Two parallel shafts guide the carriage of a torch slide, on recirculating ball bushes of 16 mm bore with rubber lips. Measured along the shaft from the stop it rests on, its ends sit in 16 H7 bores from 0 to 14 mm and from 284 to 299 mm. M5 set screws with a flat tip less than 4 mm wide press on it at 6.5 and 291.5 mm. The bushes are pushed on over one end. Each shaft carries 82 N, at worst in mid-span, and may sag 0.1 mm. Grinding dust and damp are normal, fitters will not check which way round a shaft goes, and 200 are used a year.

Balls running on the shaft need a hard, ground surface, and damp calls for plating. Hardened, chromed h6 bar is sold that way, so it is only cut to 299 mm and hard-turned at the ends. Over the 270 mm span, 82 N bends it FL³/48EI = 0.05 mm, half the allowance.

A set screw raises a burr that would score a bush or jam in a bore. Each end therefore has a seat 0.4 mm deep, where the burr stays below the running surface. The seat runs all round, so the shaft needs no turning to an angle.

The screws sit 6.5 mm from one end and 7.5 mm from the other. Both seats are centred at 7 mm, and their 5.5 mm floor takes the half millimetre of error, so the shaft fits either way round. Ramps of 30 degrees and 0.5 mm end chamfers spare the bushes' lips.

CAD program (build123d, mm):

```python
"""Guide shaft. Along z about its middle."""

import math
from build123d import *

LEAD_IN = 0.5  # chamfer at the shaft's ends
BASE_L = 300
SHAFT_LIP = 1
SHAFT_D, SHAFT_PLAY = 16, 0.01  # h6 in bores of 16 H7
SHAFT_L = BASE_L - SHAFT_LIP
SEAT_FROM_END, SEAT_W, SEAT_DEPTH, SEAT_RAMP_ANGLE = 7, 5.5, 0.4, 30
SEAT_RAMP = SEAT_DEPTH / math.tan(math.radians(SEAT_RAMP_ANGLE))


def pair(span):
    return (-span / 2, span / 2)


r, floor = (SHAFT_D - SHAFT_PLAY) / 2, SHAFT_D / 2 - SEAT_DEPTH
with BuildPart() as shaft:
    Cylinder(r, SHAFT_L)
    chamfer(shaft.edges().filter_by(GeomType.CIRCLE), LEAD_IN)
    with BuildSketch(Plane.XZ):
        with Locations(*[(floor, z) for z in pair(SHAFT_L - 2 * SEAT_FROM_END)]):
            Polygon((0, SEAT_W / 2), (0, -SEAT_W / 2), (SEAT_DEPTH, -SEAT_W / 2 - SEAT_RAMP), (SEAT_DEPTH, SEAT_W / 2 + SEAT_RAMP), align=None)
    revolve(axis=Axis.Z, mode=Mode.SUBTRACT)

result = shaft.part
```
